A microscope user corrects each eye by turning a ring that moves the eyepiece 3.1 mm up or down from its middle position; this tube carries ring and eyepiece. Heights are from the face it stands on. Below that face is an M27 x 0.75 thread 4 mm deep, and the light needs a 23 mm opening there. The eyepiece's sleeve, 30.46 mm across, must be guided without wobble; its lower end is at 26.5 mm in the middle position. The ring has an internal four-start square helicoid, 8 mm lead, with crests at 33 mm and roots at 34.6 mm, and an inner shoulder at 37 mm that should meet the tube at the lowest setting. An M2 stop screw points inward through the ring, its tip 16.4 mm from the axis; in the middle position it is centred at 23.5 mm, -132 degrees round from x, and it should meet the tube at the highest setting. Two tubes go into each microscope, 6,000 a year.

Guide bore, helicoid and mounting thread must share one axis, so the tube is turned from 6061-T6 bar and anodised black.

The bore is 30.52 mm, which gives the sleeve 0.06 mm of play. Below 21 mm it tapers to the 23 mm opening. The tube ends at 33.9 mm, exactly 3.1 mm under the ring's shoulder, so that face is the lower stop.

The helicoid sits outside on a 34.5 mm band from 27.6 to 33.9 mm. The stop screw's upper side, at 24.5 mm in the middle position, meets the end of a ridge under this band after 3.1 mm, which is the upper stop. Its grooves go down to 32.9 mm and leave 1.2 mm of wall over the bore. Below the band the tube is 32.5 mm and passes inside the ring's 33 mm crests. The M27 stub has a relief under the shoulder, so the tube seats on its face.

At the highest setting only 33.9 - 29.6 = 4.3 mm of the sleeve is still in the bore. The greased helicoid has to help steady it there.

CAD program (build123d, mm):

```python
"""Eye tube. Its bore guides the eyepiece's barrel while the ring runs on the greased helicoid."""

from math import cos, radians, sin
from build123d import *

CUT, KEEP = Mode.SUBTRACT, Mode.INTERSECT


def polar(r, angle, about=(0, 0)):
    return about[0] + r * cos(radians(angle)), about[1] + r * sin(radians(angle))


TUBE_D, TUBE_THREAD, TUBE_STUB, DIOPTER = 32.5, 27, 4, 3.1
HELICOID, HELICOID_CORE, HELICOID_LEAD, HELICOID_STARTS = 34.5, 33, 8, 4  # a square thread
RING_SEAT = 37
RING_SCREW = (23.5, -132)
EYE_FIT = 30.5


def spin(*points, mode=Mode.ADD):
    """Revolves a half section of (diameter, z) points about z."""
    with BuildSketch(Plane.XZ) as section:
        Polygon(*[(d / 2, z) for d, z in points], align=None)
    revolve(section.sketch, Axis.Z, mode=mode)


BAND = (RING_SCREW[0] + 1 + DIOPTER, RING_SEAT - DIOPTER)
TUBE_GROOVE = (HELICOID_CORE - 0.1, 1.05, RING_SCREW[0])


def helicoid(root, width, height, ends):
    """Cuts the grooves of the diopter's helicoid, outside or inside."""
    low, length, span = ends[0] - 0.1, ends[1] - ends[0] + 0.2, 360 * width / HELICOID_LEAD
    mouth = root + (3 if root < HELICOID else -3)
    with BuildSketch(Plane.XY.offset(low), mode=Mode.PRIVATE) as grooves:
        with PolarLocations(0, HELICOID_STARTS, RING_SCREW[1] + 360 * (low - height) / HELICOID_LEAD):
            Polygon((0, 0), polar(root, -span / 2), polar(root, span / 2), align=None)
        Circle(max(root, mouth) / 2, mode=KEEP)
        Circle(min(root, mouth) / 2, mode=CUT)
    for face in grooves.sketch.faces():
        add(Solid.extrude_linear_with_rotation(face, (0, 0, low), (0, 0, length), 360 * length / HELICOID_LEAD), mode=CUT)


def eye_tube_blank():
    with BuildPart() as tube:
        spin((23, -TUBE_STUB), (TUBE_THREAD - 1, -TUBE_STUB), (TUBE_THREAD, 0.5 - TUBE_STUB), (TUBE_THREAD, -1.2), (TUBE_THREAD - 1, -1.2), (TUBE_THREAD - 1, 0), (TUBE_D, 0), (TUBE_D, BAND[0]), (HELICOID, BAND[0]), (HELICOID, BAND[1] - 0.6),
             (HELICOID - 1.2, BAND[1]), (EYE_FIT + 0.02, BAND[1]), (EYE_FIT + 0.02, 21), (23, 3))
    return tube.part


with BuildPart() as tube:
    add(eye_tube_blank())
    helicoid(*TUBE_GROOVE, BAND)

result = tube.part
```
